Each arm of a cargo drone folds upward by 125 degrees. This is the fixed half of the joint. Datum: x = 0 on the mating face, running back toward the body; z = 0 midway between the tubes.

- Holds two 40 ± 0.15 mm tubes at z = ±47.5, starting at x = 10, cross-drilled 6.4 mm at x = 30.
- 10 mm pins lie across the arm at x = 0: pivot at z = 85, lock pin at z = -85.
- The moving half has tongues 35.8 mm wide on these pins. Beside its upper tongue are ledges 14 mm below the pivot, which must be met at full fold.
- The tongue's 10.2 mm eye, 19 mm along the moving arm from the pivot, takes the lock pin at full fold.
- Round each tube axis, a 34.6 mm contact carrier, 10 mm long, with a 3.6 mm key on its side toward z = 0.
- An 8 mm pressed locating pin at z = 0.
- Load: 687 N m opening the lower edge, 900 N shear.
- Outdoors; 320 a year.

The moment becomes 687/0.17 = 4.0 kN on each pin. I mill the half from 7075-T6 in one piece, so that tube bores, pin holes and face keep their places.

Each pin sits in a fork with a 36 mm gap and two 18 mm cheeks; bearing is 4,040/(10 × 36) = 11 MPa. The flange is 10 mm thick, and its 35 mm holes take the contact carriers.

The tubes go into sleeves 45 mm across with 40.2 mm bores, which admit the largest tube. A 2 mm slit and an M5 screw through the ears close each sleeve at its far end, and a bolt through the cross-holes holds if the clamp slips. A 6 mm web joins the sleeves, with windows to save weight.

Horns on the upper cheeks meet the ledges at 125 degrees. The tongue's eye then stands at x = 10.9, z = 100.6, so the horns have 10.2 mm holes there for the lock pin.

The model, in CadQuery:

```python
"""Inner hinge."""

from math import cos, radians, sin
import cadquery as cq

TUBE_Z = 47.5  # each tube, from the middle of its arm
CLEAR = {3: 3.4, 4: 4.5, 5: 5.5, 6: 6.6, 8: 9, 10: 11, 12: 13.5}  # clearance holes
LEAD_IN = 0.5
CROSS_D = 6.4
BORE_D = 40.2  # takes any drawn tube to EN 754-7, 40 +/- 0.15; clamps draw it shut, and retaining compound fills the hinges' sleeves
BLEND_R = 5.5
FOLD = 125
PIVOT_Z = 85
PIN_D = 10
FLANGE_T, FLANGE_W, FLANGE_WAIST = 10, 72, 54
KNUCKLE_R, KNUCKLE_BLEND, FORK_GAP, FORK_R = 10, 4.5, 36, 3.5
NOTCH = 14  # pivot to the floor beside each knuckle
PARK_X, PARK_D, PARK_R = 19, 10.2, 9  # the lock pin goes through these eyes to hold the folded arm
SLEEVE_D, SLEEVE_FLATS, WEB_T, SLEEVE_BLEND = 45, 44, 6, 10.5
INNER_L = 122
INNER_RUNGS = (67,)
RUNG_W = 7
WINDOW_H = 49
EAR_W, EAR_L, EAR_Z, EAR_SCREW_Z, SAW_T, SAW_D, SAW_Z, SAW_RUN = 16, 44, 86.5, 80, 2, 63, 95.5, 39
CROSS_X = 30
CONTACT_D = 35
CARRIER_KEY = 4
SWAY_D = 8
SIDES = (1, -1)


def turned(angle, x, y=0):
    a = radians(angle)
    return x * cos(a) - y * sin(a), x * sin(a) + y * cos(a)


def outline(*corners):
    """A flat shape through corners (x, y), or (x, y, r) where the corner is rounded."""
    points = [c[:2] for c in corners]
    shape = cq.Sketch().polygon([*points, points[0]])
    for c in corners:
        if len(c) > 2:
            shape = shape.vertices(cq.selectors.NearestToPointSelector((c[0], c[1], 0))).fillet(c[2]).reset()
    return shape


def mirrored(half):
    """The corners of a shape that is symmetric about its y axis, from those on its right."""
    return [*half, *[(-c[0], *c[1:]) for c in reversed(half)]]


def bore(d, start, along, depth):
    return cq.Solid.makeCylinder(d / 2, depth, cq.Vector(*start), cq.Vector(*along))


SHOULDER_Z = PIVOT_Z - NOTCH
FORK_Z = SHOULDER_Z - 2.5  # the fork's floor, whose round corners clear the tongue
HORN_FROM = (NOTCH * sin(radians(FOLD)) - KNUCKLE_R) / -cos(radians(FOLD))
PARK_EYE = [(-x, PIVOT_Z + z) for x, z in [turned(FOLD, PARK_X)]][0]  # in the horns, in line with the tongue's eye at the end of the fold
HORN_TOP, HORN_UNDER, HORN_L = PARK_EYE[1] + PARK_R, PARK_EYE[1] - PARK_R, PARK_EYE[0] + PARK_R
HORN_TO = (HORN_TOP - PIVOT_Z + NOTCH * cos(radians(FOLD))) / sin(radians(FOLD))
HORN = [(-x, PIVOT_Z + z) for x, z in (turned(FOLD, s, -NOTCH) for s in (HORN_FROM, HORN_TO))]
CARRIER_KEYS = [s * (TUBE_Z - CONTACT_D / 2) for s in SIDES]


def sleeve_body(length):
    """Sleeves, web and clamp ears, blended along their whole length."""
    run = length - FLANGE_T
    start = (FLANGE_T, 0, 0)
    ear_middle = (EAR_Z + TUBE_Z) / 2
    return (
        cq.Workplane("YZ", origin=start)
        .pushPoints([(0, s * TUBE_Z) for s in SIDES])
        .circle(SLEEVE_D / 2)
        .extrude(run)
        .union(cq.Workplane("YZ", origin=start).rect(WEB_T, 2 * TUBE_Z).extrude(run))
        .union(
            cq.Workplane("YZ", origin=start)
            .pushPoints([(0, s * ear_middle) for s in SIDES])
            .rect(EAR_W, EAR_Z - TUBE_Z)
            .extrude(run)
        )
        # where the web and the ears meet the sleeves
        .edges("|X")
        .edges(cq.selectors.BoxSelector((0, -EAR_W / 2 - 1, -EAR_SCREW_Z), (length, EAR_W / 2 + 1, EAR_SCREW_Z)))
        .fillet(SLEEVE_BLEND)
    )


def flange_sketch():
    quarter = [(FLANGE_WAIST / 2, 50, 12), (FLANGE_W / 2, 63, 6), (FLANGE_W / 2, HORN_TOP + 1)]
    return outline(*mirrored([(c[0], -c[1], *c[2:]) for c in reversed(quarter)] + quarter))


def knuckle_body():
    """Flange and knuckles from the side. The horn's face meets the other half's heel at the end of the fold."""
    k = KNUCKLE_R * cos(radians(45))
    body = (
        cq.Workplane("XZ", origin=(0, FLANGE_W, 0))
        .moveTo(0, PIVOT_Z - KNUCKLE_R)
        .threePointArc((-k, PIVOT_Z - k), (-KNUCKLE_R, PIVOT_Z))
        .lineTo(*HORN[0])
        .lineTo(*HORN[1])
        .lineTo(HORN_L, HORN_TOP)
        .lineTo(HORN_L, HORN_UNDER)
        .lineTo(FLANGE_T, HORN_UNDER)
        .lineTo(FLANGE_T, -PIVOT_Z)
        .threePointArc((-k, -PIVOT_Z - k), (0, KNUCKLE_R - PIVOT_Z))
        .close()
        .extrude(2 * FLANGE_W)
    )
    for x, z, r in [
        (0, PIVOT_Z - KNUCKLE_R, KNUCKLE_BLEND),
        (0, KNUCKLE_R - PIVOT_Z, KNUCKLE_BLEND),
        (HORN_L, HORN_TOP, PARK_R),
        (HORN_L, HORN_UNDER, 5),
        (FLANGE_T, HORN_UNDER, KNUCKLE_BLEND),
    ]:
        body = body.edges(cq.selectors.NearestToPointSelector((x, 0, z))).fillet(r)
    return body


def ladder_body(length, rungs):
    """Sleeves and clamp ears from the side, with the windows between the rungs."""
    root = [(FLANGE_T, SHOULDER_Z)]
    ear = [(length - EAR_L, SHOULDER_Z, BLEND_R), (length - EAR_L, EAR_Z, 8), (length, EAR_Z, 8)]
    side = outline(*root, *ear, *[(c[0], -c[1], *c[2:]) for c in reversed(root + ear)])
    body = cq.Workplane("XZ", origin=(0, SLEEVE_FLATS / 2, 0)).placeSketch(side).extrude(SLEEVE_FLATS)
    for a, b in zip([FLANGE_T, *[x + RUNG_W / 2 for x in rungs]], [*[x - RUNG_W / 2 for x in rungs], length - RUNG_W]):
        window = cq.Workplane("XY").box(b - a, 2 * FLANGE_W, WINDOW_H).edges("|Y").fillet(BLEND_R)
        body = body.cut(window.translate(((a + b) / 2, 0, 0)))
    return body


length = INNER_L
rungs = INNER_RUNGS

sleeves = sleeve_body(length).intersect(ladder_body(length, rungs))

half = knuckle_body().intersect(
    cq.Workplane("YZ", origin=(-2 * FLANGE_T, 0, 0)).placeSketch(flange_sketch()).extrude(4 * FLANGE_T)
)
gap = cq.Workplane("XY").box(4 * FLANGE_T, FORK_GAP, 50).edges("|X").fillet(FORK_R)
for s in SIDES:
    half = half.cut(gap.translate((0, 0, s * (FORK_Z + 25))))
half = half.union(sleeves)

for s in SIDES:
    half = (
        half.cut(bore(BORE_D, (FLANGE_T, 0, s * TUBE_Z), (1, 0, 0), length))
        .cut(bore(CONTACT_D, (0, 0, s * TUBE_Z), (1, 0, 0), FLANGE_T))
        .cut(bore(CROSS_D, (CROSS_X, -FLANGE_W / 2, s * TUBE_Z), (0, 1, 0), FLANGE_W))
        .cut(bore(PIN_D, (0, -FLANGE_W / 2, s * PIVOT_Z), (0, 1, 0), FLANGE_W))
        .cut(bore(CLEAR[5], (length - EAR_L / 2, 0, s * EAR_SCREW_Z), (0, 1, 0), EAR_W))
        .cut(bore(5, (length - EAR_L / 2, 0, s * EAR_SCREW_Z), (0, -1, 0), EAR_W))
    )
for z in CARRIER_KEYS:
    half = half.cut(bore(CARRIER_KEY, (0, 0, z), (1, 0, 0), FLANGE_T))
half = half.cut(bore(PARK_D, (PARK_EYE[0], -FLANGE_W / 2, PARK_EYE[1]), (0, 1, 0), FLANGE_W))
for s in SIDES:
    half = half.cut(
        cq.Solid.makeCone(
            BORE_D / 2 + LEAD_IN, BORE_D / 2, LEAD_IN, cq.Vector(length, 0, s * TUBE_Z), cq.Vector(-1, 0, 0)
        )
    )
half = half.cut(bore(SWAY_D, (0, 0, 0), (1, 0, 0), FLANGE_T + 1))
half = half.cut(
    cq.Workplane("XZ", origin=(0, SAW_T / 2, 0))
    .pushPoints([(length, SAW_Z)])
    .slot2D(2 * SAW_RUN + SAW_D, SAW_D)
    .extrude(SAW_T)
).cut(
    cq.Workplane("XZ", origin=(0, SAW_T / 2, 0))
    .pushPoints([(length, -SAW_Z)])
    .slot2D(2 * SAW_RUN + SAW_D, SAW_D)
    .extrude(SAW_T)
)

result = half
```
